This wheel takes the drive from a hardened three-start worm in a 10:1 right-angle gearbox filled with synthetic oil, passing 20 Nm continuously at 300 rpm, 40 Nm at peaks and 66 Nm in an emergency stop, in both directions; 120 a year. The worm is right-hand and has an axial module of 1.8 mm, 16.5 mm pitch and 19.5 mm tip diameter, flanks of 30° (facing away from the wheel's axis) and 8° (facing toward it), and a thread only from 12 to 30 mm to one side of the wheel's axis, with an 11.5 mm neck beyond; the two axes cross at right angles, 22 mm apart. To someone facing the wheel's teeth, with the worm upright and to the right of the wheel's axis, the thread lies below that axis. Measured along the wheel's axis from the worm's, a steel hub offers a 29 mm seat and a 56 mm flange whose face is at 14.5 mm, with six M4 threads and three 4 mm pin holes evenly spaced on a 41 mm circle, each pin hole midway between two threads.

Ten to one with three starts means 30 teeth. I cut them into the side face, where a ball cutter reaches them on an ordinary mill, so no hob has to be made for this worm. Each flank follows the furthest reach of the worm's own flank as both turn.

Phosphor bronze runs well against hard steel and beds in. The blank is turned; teeth and holes are then milled in one set-up.

The tooth tips stand 6.15 mm from the worm's axis: 3.6 mm of working depth, and 0.4 mm clear of the neck. The teeth are 4.2 mm high, so the worm's tip clears their floor by 0.6 mm. They lie between radii 26 and 35 mm. Inside them a flat recess takes six countersunk screws, whose countersinks end at radius 25.1 mm.

Three pins carry the torque: 66 / (3 × 0.0205) = 1,070 N each in a stop. The screws only hold the wheel to its flange.

The part in CadQuery (millimetres):

```python
"""Worm wheel: z from the worm's axis, which runs along y at x = 22 with its thread toward +y; the teeth point to -z."""

from math import asin, atan2, cos, degrees, hypot, pi, radians, sin, sqrt, tan
import cadquery as cq

LEAD_IN = 0.5
CLEAR = {2: 2.2, 2.5: 2.7, 3: 3.4, 4: 4.5, 5: 5.5, 6: 6.6}
SINK_D = {4: 9.16, 5: 11.4}
MODULE, STARTS, WHEEL_TEETH, WORM_PITCH_D, WORM_OFFSET = 1.8, 3, 30, 16.5, 22
FLANKS = {1: 30, -1: 8}
ADDENDUM = 1.5
WORKING_DEPTH = 2 * MODULE
WORM_PITCH, WORM_LEAD, WHEEL_PITCH_R = pi * MODULE, pi * MODULE * STARTS, MODULE * WHEEL_TEETH / 2
WHEEL_D, WHEEL_RECESS_D, WHEEL_BORE, WHEEL_BACK, TOOTH_H = 70, 52, 29, 14.5, 4.2
WHEEL_PCD = 41
WHEEL_PIN = (4, 8)
THREAD_SPAN = (12, 30)


def polar(r, angle):
    return (r * cos(radians(angle)), r * sin(radians(angle)))


WORM_TIP_D = WORM_PITCH_D + 2 * ADDENDUM


def thread_half(way, r):
    """From the middle of the worm's tooth to its flank on the +y (1) or -y (-1) side at radius r, without backlash."""
    return WORM_PITCH / 4 - (r - WORM_PITCH_D / 2) * tan(radians(FLANKS[way]))


WHEEL_TIP = WORM_TIP_D / 2 - WORKING_DEPTH
WHEEL_FLOOR = WHEEL_TIP + TOOTH_H
WHEEL_SEAT = [
    (WHEEL_RECESS_D / 2, WHEEL_TIP),
    (WHEEL_RECESS_D / 2, WHEEL_FLOOR),
    (WHEEL_BORE / 2 + LEAD_IN, WHEEL_FLOOR),
    (WHEEL_BORE / 2, WHEEL_FLOOR + LEAD_IN),
    (WHEEL_BORE / 2, WHEEL_BACK - LEAD_IN),
    (WHEEL_BORE / 2 + LEAD_IN, WHEEL_BACK),
]
WHEEL_RIM = [(WHEEL_D / 2, WHEEL_TIP), (WHEEL_D / 2, WHEEL_BACK - LEAD_IN), (WHEEL_D / 2 - LEAD_IN, WHEEL_BACK)]


def wheel_flank(way, r, z):
    """The angle of a gap's flank at radius r and height z: the furthest that the worm's flank reaches there while both turn."""
    def reach(y):
        x = sqrt(r * r - y * y) - WORM_OFFSET
        flank = WORM_LEAD * atan2(x, z) / (2 * pi) + way * thread_half(way, hypot(x, z))
        return way * degrees(asin(y / r) + (flank - y) / WHEEL_PITCH_R)

    first, last = THREAD_SPAN[0] - LEAD_IN, sqrt(r * r - (WORM_OFFSET - WHEEL_TIP) ** 2)
    return way * max(reach(first + (last - first) * k / 200) for k in range(201))


GAP_RADII = [WHEEL_RECESS_D / 2 - 0.5 + k for k in range((WHEEL_D - WHEEL_RECESS_D) // 2 + 2)]


def wheel_gap():
    sections = []
    for z in (WHEEL_FLOOR - k * (TOOTH_H + 0.2) / 3 for k in range(4)):
        out, back = ([polar(r, wheel_flank(way, r, z)) for r in GAP_RADII] for way in FLANKS)
        section = (
            cq.Workplane("XY", origin=(0, 0, z))
            .spline(out)
            .lineTo(*back[-1])
            .spline(back[::-1])
            .close()
        )
        sections.append(section.val())
    return cq.Workplane(obj=cq.Solid.makeLoft(sections))


gap = wheel_gap()
wheel = cq.Workplane("XZ").polyline(WHEEL_RIM + WHEEL_SEAT[::-1]).close().revolve(360, (0, 0, 0), (0, 1, 0))
for k in range(WHEEL_TEETH):
    wheel = wheel.cut(gap.rotate((0, 0, 0), (0, 0, 1), k * 360 / WHEEL_TEETH))

wheel = (
    wheel.copyWorkplane(cq.Workplane(cq.Plane((0, 0, WHEEL_FLOOR), (1, 0, 0), (0, 0, -1))))
    .polarArray(WHEEL_PCD / 2, 0, 360, 6)
    .cskHole(CLEAR[4], SINK_D[4], 90)
)
wheel = (
    wheel.copyWorkplane(cq.Workplane("XY", origin=(0, 0, WHEEL_BACK)))
    .polarArray(WHEEL_PCD / 2, 30, 360, 3)
    .hole(WHEEL_PIN[0])
)

result = wheel
```
